Our rotor carries eight brittle magnets, bonded round a steel core. We want a cover that keeps chips out of the air gap and holds the magnets if the bond lets go.

The magnets form a ring 28 mm across and 12 mm long, with a 22 mm inner diameter; each weighs 2.5 g, and their front outer edge is chamfered by 0.4. The stator's bore is 29 mm and must keep at least 0.25 mm of air a side. In front of the magnets 1.5 mm is free. Behind them a flange on the core, 24 mm across, stops them. The cover goes on from the front. It must not short-circuit the magnets' field. Top speed is 4,990 rpm, and the finished rotor is finely balanced. We make 5,000 motors a year.

Only 0.5 mm lies between magnets and stator, and 0.25 of it must stay air. That leaves room for metal foil but not for a machined tube. I draw a cup from 304 stainless, which is nearly non-magnetic until it is drawn, with a wall of 0.15 mm. With 0.05 mm for adhesive it is 28.4 across and leaves 0.3 mm of air.

Drawing makes the steel partly magnetic, but so thin a wall soon saturates. Even at 1.5 T it carries only 0.15 x 1.5 = 0.23 T mm, while half a pole, 5.5 mm wide at about 1 T, gives 5.5 T mm. At most 4% of the field is lost.

Strength isn't the limit. At 523 rad/s each magnet pulls with 0.0025 x 0.0125 x 523² = 8.5 N over about 126 mm², or 0.07 MPa. In the wall that makes 0.07 x 14 / 0.15, about 6.5 MPa.

The cup's floor covers the magnets' front faces, so chips are caught there too. A 20 mm hole in it is smaller than the magnets' inner diameter, so none can creep forward. At the back the core's 24 mm flange leaves a ring of magnet 2 mm wide bare, and a rim flush with the magnets would let chips out there. So I let the rim stand 0.5 mm past them. With the flange it makes a groove, which is filled with epoxy paste before the rotor is balanced; the rim keeps the paste out of the air gap. The inner corner has a radius of 0.6 for drawing. The rim is ground square, for balance.

The model, in build123d:

```python
"""Rotor sleeve."""

from build123d import *

STACK_L = 12
MAGNET_D = 28
BOND = 0.05
SLEEVE_T, SLEEVE_R, SLEEVE_HOLE = 0.15, 0.6, 20
SLEEVE_RIM = 0.5  # past the magnets; the groove between it and the core's flange is filled with epoxy, which isn't drawn
UP = (Align.CENTER, Align.CENTER, Align.MIN)


def section(points, rounded=(), radius=0.0):
    """Half of a round piece's section, (r, z), ready to revolve about z."""
    with BuildSketch(Plane.XZ) as sketch:
        Polygon(*points, align=None)
        if rounded:
            fillet([sketch.vertices().sort_by_distance((*points[k], 0))[0] for k in rounded], radius)
    return sketch.sketch


inside, rim = MAGNET_D / 2 + BOND, STACK_L + SLEEVE_RIM
with BuildPart() as sleeve:
    with Locations((0, 0, -SLEEVE_T)):
        Cylinder(inside + SLEEVE_T, rim + SLEEVE_T, align=UP)
    fillet(sleeve.edges().sort_by(Axis.Z)[0], SLEEVE_R + SLEEVE_T)
    revolve(section([(0, 0), (inside, 0), (inside, rim), (0, rim)], (1,), SLEEVE_R), Axis.Z, mode=Mode.SUBTRACT)
    Hole(SLEEVE_HOLE / 2)

result = sleeve.part
```
